We need the piece that holds the middle link of a long finger against the strip on the back of a powered therapy glove. An air bellows at each end of the link tries to lift the strip off the finger, with up to 0.43 N m over the 30 mm link, so about 14 N.

Take the datum on the strip's underside, at mid-width. The strip is 21 mm wide, and the piece is sewn to its two long edges. A second layer, 18 mm wide and 2 mm thick, lies under the strip between those edges. Below that layer the finger needs 18 mm of width and 14.5 mm of depth. The link is 30 mm long between its creases, and both creases must stay free to bend. The piece lies on skin, gets sweaty and must give a little for thicker fingers. We need 60,000 a year.

This is a U-shaped band of 1.5 mm neoprene. It stretches over a thicker finger and is soft on the skin. It is die cut as a plain rectangle, 16 mm wide and about 46 mm long, and takes its shape when it is sewn.

The inside is 18 mm wide, so the legs pass on either side of the second layer. The outside is 21 mm, flush with the strip's edges, where the seam runs. Each leg is straight for 7.5 mm before the half-round. The band is then 18 mm deep, which leaves 18 - 2 - 1.5 = 14.5 mm for the finger.

The 16 mm width leaves 14 mm of the link free for the two creases. Two legs of 16 x 1.5 mm carry the 14 N at about 0.3 MPa. That doesn't tear the neoprene, but it stretches it, so how far the strip lifts must be tried on a sewn loop at 14 N.

The part in FreeCAD (millimetres):

```python
"""Finger loop. The origin lies level with the strip's underside, on the outside of one leg, midway along the finger.
x points away from the strip, y along the finger, and the other leg lies toward -z: the brief's datum is at (0, 0, -10.5)."""

import FreeCAD as App
import Part
from FreeCAD import Vector

CLOTH_T = 2
LINING_T = 1.5
FINGER_W = 21
POCKET_DEPTH = 16
LOOP_L = 16  # the band's width, along the finger; it leaves both creases free

leg = POCKET_DEPTH + CLOTH_T - FINGER_W / 2
outer_r = FINGER_W / 2
inner_r = outer_r - LINING_T


def point(x, z):
    """A point of the band's profile, on its side toward -y."""
    return Vector(x, -LOOP_L / 2, z)


profile = Part.Wire([
    Part.LineSegment(point(0, 0), point(leg, 0)).toShape(),
    Part.Arc(point(leg, 0), point(leg + outer_r, -outer_r), point(leg, -FINGER_W)).toShape(),
    Part.LineSegment(point(leg, -FINGER_W), point(0, -FINGER_W)).toShape(),
    Part.LineSegment(point(0, -FINGER_W), point(0, -FINGER_W + LINING_T)).toShape(),
    Part.LineSegment(point(0, -FINGER_W + LINING_T), point(leg, -FINGER_W + LINING_T)).toShape(),
    Part.Arc(point(leg, -FINGER_W + LINING_T), point(leg + inner_r, -outer_r), point(leg, -LINING_T)).toShape(),
    Part.LineSegment(point(leg, -LINING_T), point(0, -LINING_T)).toShape(),
    Part.LineSegment(point(0, -LINING_T), point(0, 0)).toShape(),
])

result = Part.Face(profile).extrude(Vector(0, LOOP_L, 0))
Part.show(result)
```
